In a hollow robot wrist this elbow-shaped housing turns on the forearm and carries the next joint. Datum: the point where its two axes cross. Legs A and B run outward from it, 110° apart; distances are along each leg.

- Leg A, outside: seal track of 150 mm bore from 54 to 91, then bearing 150×180×13 from 91 to 104, whose inner ring a gear clamps with eight M5 screws on a 138 mm circle. The forearm's nose starts at 51, with a 157 mm opening.
- Leg A, inside: bearings 110×126×8 from 61 to 69 and from 93 to 101.
- Leg B: bearing 110×126×8 from 61 to 69, with a 0.5 mm shim behind it, held by an outside ring nut M135×1.5.
- Gears 117 mm across turn inside, in grease.
- Peak torque 170 N m. Solvent outside. 600 a year.

Bearings and gears set nearly every diameter here; strength does not. Even where leg B's bearing seat begins, 132 mm outside and 126 inside, 170 N m of bending gives under 5 MPa. Light A356 is therefore enough, and it saves mass at the end of the arm.

The bent hollow is cast in sand round a bent core. The tube is 132 mm outside and 122 inside: a 5 mm wall, with 2.5 mm round the gears. Each end is then turned on an angle fixture, which sets the 110°.

On leg A a 156 mm shoulder backs the seal track and turns freely in the nose's 157 mm opening. The hub ends 0.3 mm short of the bearing, so the gear's screws clamp the inner ring and not the casting. On leg B the mouth also ends 0.3 mm short, so the ring nut clamps the outer ring and not the casting. Drilled dots on both legs mark zero.

The part in CadQuery (millimetres):

```python
"""First wrist body."""

import math
import cadquery as cq

WRIST_BEND = 70
PITCH = {3: 0.5, 4: 0.7, 5: 0.8, 6: 1, 8: 1.25, 10: 1.5, 12: 1.75, 16: 2}
TAP_DRILL = {3: 2.5, 4: 3.3, 5: 4.2, 6: 5, 8: 6.8, 10: 8.5, 12: 10.2, 16: 14}
DRILL_POINT = 118
EDGE = 0.5  # lead-in chamfer
RACE_PRESS = 0.01
WITNESS = (3, 0.5)  # a drilled dot; those on the two sides of a joint stand in line at its zero
CONE_Z = 51
BODY_4_D, BODY_4_BORE, HUB_D = 132, 120, 156
BODY_4_CORE = (122, 55)
BEARING_4 = (150, 180, 13)
BEARING_5 = (110, 126, 8)
BEARING_4_Z = 91
BEARING_5_Z = 61
HUB_END = BEARING_4_Z + BEARING_4[2]
SHIM = 0.5  # ground to suit, to set the play of a pair of bevel rings or to close a stack of bearings
END_GAP = 0.3  # where nothing may bottom first
GEAR_4_BOLTS = (138, 8)
CAP_THREAD = 135
TRACK_4_Z = 54
HUB_START = CONE_Z - 3
HUB_FACE = HUB_END - END_GAP
MOUTH_START = BEARING_5_Z - 3
MOUTH_FACE = BEARING_5_Z + BEARING_5[2] - END_GAP


def bend(part):
    """Moves a part from one leg of a wrist bend to the other; x points into the bend."""
    return part.rotate((0, 0, 0), (0, 0, 1), 180).rotate((0, 0, 0), (0, 1, 0), 180 - WRIST_BEND)


def round_solid(points):
    """The solid that an outline of (radius, z) sweeps about z."""
    return cq.Workplane("XZ").polyline(points).close().revolve(360, (0, 0, 0), (0, 1, 0))


def drill_tip(d):
    return d / 2 / math.tan(math.radians(DRILL_POINT / 2))


def wrist_bend(d, first, second):
    """Two round legs of those lengths, joined by a ball."""
    r = d / 2
    ball = (
        cq.Workplane("XY")
        .moveTo(0, -r)
        .threePointArc((-r, 0), (0, r))
        .close()
        .revolve(WRIST_BEND, (0, 0, 0), (0, -1, 0))
    )
    mitre = (
        cq.Workplane("XZ")
        .polyline([(0, 0), (d, d * math.tan(math.radians(WRIST_BEND / 2))), (d, -d), (0, -d)])
        .close()
        .extrude(d, both=True)
    )
    leg_1 = cq.Workplane("XY").circle(r).extrude(first).cut(mitre)
    leg_2 = cq.Workplane("XY").circle(r).extrude(second).cut(mitre)
    return ball.union(leg_1).union(bend(leg_2))


def witness(z):
    """A drill for a dot in the side of a leg."""
    d, depth = WITNESS
    return (
        cq.Workplane("XY", origin=(0, BODY_4_D / 2, z))
        .polyline([(0, 1), (d / 2, 1), (d / 2, -depth), (0, -depth - drill_tip(d))])
        .close()
        .revolve(360, (0, 0, 0), (0, 1, 0))
    )


bore_r, seat_r = BODY_4_BORE / 2, BEARING_5[1] / 2
race_r = BEARING_4[0] / 2 + RACE_PRESS
hub = round_solid([
    (bore_r, HUB_START + EDGE),
    (BODY_4_D / 2, HUB_START + EDGE),
    (HUB_D / 2, CONE_Z + 0.5),
    (HUB_D / 2, TRACK_4_Z - EDGE),
    (HUB_D / 2 - EDGE, TRACK_4_Z),
    (race_r, TRACK_4_Z),
    (race_r, HUB_FACE - EDGE),
    (race_r - EDGE, HUB_FACE),
    (seat_r + EDGE, HUB_FACE),
    (seat_r, HUB_FACE - EDGE),
    (seat_r, BEARING_5_Z),
    (bore_r + EDGE, BEARING_5_Z),
    (bore_r, BEARING_5_Z - EDGE),
])
mouth_r = CAP_THREAD / 2
mouth = round_solid([
    (seat_r, BEARING_5_Z),
    (mouth_r - EDGE, BEARING_5_Z),
    (mouth_r, BEARING_5_Z + EDGE),
    (mouth_r, MOUTH_FACE - EDGE),
    (mouth_r - EDGE, MOUTH_FACE),
    (seat_r + EDGE, MOUTH_FACE),
    (seat_r, MOUTH_FACE - EDGE),
])

core, leg = BODY_4_CORE
mouth_bore = round_solid([
    (0, leg),
    (bore_r, leg),
    (bore_r, BEARING_5_Z - SHIM),
    (seat_r, BEARING_5_Z - SHIM),
    (seat_r, BEARING_5_Z),
    (0, BEARING_5_Z),
])

# M5 threads, 11 deep, for the gear
thread, thread_depth = 5, 11
tap_drill = TAP_DRILL[thread]
tap_depth = thread_depth + 3 * PITCH[thread]
tap = round_solid([
    (0, 1),
    (thread / 2, 1),
    (thread / 2, -thread_depth),
    (tap_drill / 2, -thread_depth),
    (tap_drill / 2, -tap_depth),
    (0, -tap_depth - drill_tip(tap_drill)),
]).val()
gear_holes = (
    cq.Workplane("XY", origin=(0, 0, HUB_FACE))
    .polarArray(GEAR_4_BOLTS[0] / 2, 0, 360, GEAR_4_BOLTS[1])
    .eachpoint(lambda place: tap.moved(place), useLocalCoordinates=True)
)

result = (
    wrist_bend(BODY_4_D, HUB_START + 5, BEARING_5_Z)
    .union(hub)
    .union(bend(mouth))
    .cut(wrist_bend(core, leg, leg))
    .cut(bend(mouth_bore))
    .cut(gear_holes)
    .cut(witness(HUB_START - 4))
    .cut(bend(witness(MOUTH_START - 3)))
)
```
